This is the long body of a linear actuator, in which a nut travels 50 mm without turning. Datum: its rear end, on the axis.
- Nut: 9 mm wide, 9.7 high; torque 15 mN m, 37 at a jam.
- Limit board: 0.8 mm thick, 5.7 wide, inner face 5.5 mm to one side of the axis. A contact 4.05 mm wide reaches it from the nut. It slides in from behind.
- Rear: bearing holder, 10.75 mm across and 3.8 long, pulls forward with 40 N, 100 N at a jam.
- Front end at 65.5 mm: rod guide, 10.75 mm across and 5.4 long, with 3.15 mm pegs above and below, 3.6 mm from that end.
- Housing: holds the first 9.8 mm in a socket 16.2 mm round and 12.2 high, with 3 mm pegs above and below at 6.5 mm.
- Outdoor splashes; 50,000 a year, longer strokes to follow.

A nut that must fit equally well at both ends of travel wants a bore without draft, and later strokes want a free length. Both point to an extrusion, here 6063-T6, sawn, faced to 65.5 mm and anodised against wear and splashes.

The outside is a 16 mm round cut to 12 mm, with 1 mm walls. Inside, four rails stand 9.2 mm apart and leave the nut 0.1 mm a side; the flats, 10 mm apart, leave it 0.15 mm. The same rails trap the board against the round wall, and the 4.8 mm gap between them lets the contact through. The section is symmetrical, so the board fits either side.

Both ends are bored to 10.8 mm, which leaves 0.6 mm of wall at the flats. The shoulder at the end of the rear bore takes the holder's pull, together with adhesive. Two pairs of 3.2 mm cross holes take the pegs.

CAD program (build123d, mm):

```python
"""Tube. Along z from its rear end; the same on both sides."""

from build123d import *

STROKE = 50
OVERRUN = 1.2
LEAD_IN = 0.3  # each mouth's diameter is so much wider at its edge
TUBE_D, TUBE_H = 16, 12
TUBE_FRONT = 98.2  # this, ROD_FRONT and ROD_REAR count from the actuator's rear pin, 32.7 mm behind the tube's rear end
TUBE_L, TUBE_WALL = 65.5, 1
TUBE_HOLE, TUBE_HOLE_INSET = 3.2, 3.6
KEY_HOLE_INSET = 6.5  # the rear holes, for the housing's pegs
MOUTH_D = 10.8
RAIL_Y, RAIL_T, RAIL_Z = 4.6, 0.8, 2.4  # four rails guide the nut and hold the board
BORE_H = TUBE_H - 2 * TUBE_WALL
ROD_FRONT = 100.8
ROD_L = 59.2
ROD_REAR = ROD_FRONT - ROD_L
GUIDE_L = TUBE_FRONT - (ROD_REAR + STROKE + OVERRUN)  # the guide's rear face is the front hard stop
HOLDER_L = 3.8
DOWN = (0, 0, -1)


def turned(points):
    """A body of revolution about z, from the (diameter, z) corners of its half section."""
    with BuildPart() as body:
        with BuildSketch(Plane.XZ):
            Polygon(*[(d / 2, z) for d, z in points], align=None)
        revolve(axis=Axis.Z)
    return body.part


def flatted(d, across):
    """A circle with a flat above and below."""
    with BuildSketch() as section:
        Circle(d / 2)
        Rectangle(d + 1, across, mode=Mode.INTERSECT)
    return section.sketch


def tube_section():
    with BuildSketch() as section:
        add(flatted(TUBE_D, TUBE_H))
        fillet(section.vertices(), 0.5)
        with BuildSketch(mode=Mode.PRIVATE) as bore:
            add(flatted(TUBE_D - 2 * TUBE_WALL, BORE_H))
            with GridLocations(2 * RAIL_Y + RAIL_T, 2 * RAIL_Z + BORE_H, 2, 2):
                Rectangle(RAIL_T, BORE_H, mode=Mode.SUBTRACT)
            fillet([corner for corner in bore.vertices() if abs(corner.Y) > 1], 0.3)
        add(bore.sketch, mode=Mode.SUBTRACT)
    return section.sketch


def mouth(depth):
    """A bore in the tube's end at z = 0, with its lead-in."""
    return turned([(0, 0), (MOUTH_D + LEAD_IN, 0), (MOUTH_D, LEAD_IN / 2), (MOUTH_D, depth), (0, depth)])


with BuildPart() as tube:
    extrude(tube_section(), TUBE_L)
    add(mouth(HOLDER_L), mode=Mode.SUBTRACT)
    with Locations(Plane((0, 0, TUBE_L), z_dir=DOWN)):
        add(mouth(GUIDE_L + 0.1), mode=Mode.SUBTRACT)
    with BuildSketch(Plane.XZ):
        with Locations((0, KEY_HOLE_INSET), (0, TUBE_L - TUBE_HOLE_INSET)):
            Circle(TUBE_HOLE / 2)
    extrude(amount=TUBE_H, both=True, mode=Mode.SUBTRACT)

result = tube.part
```
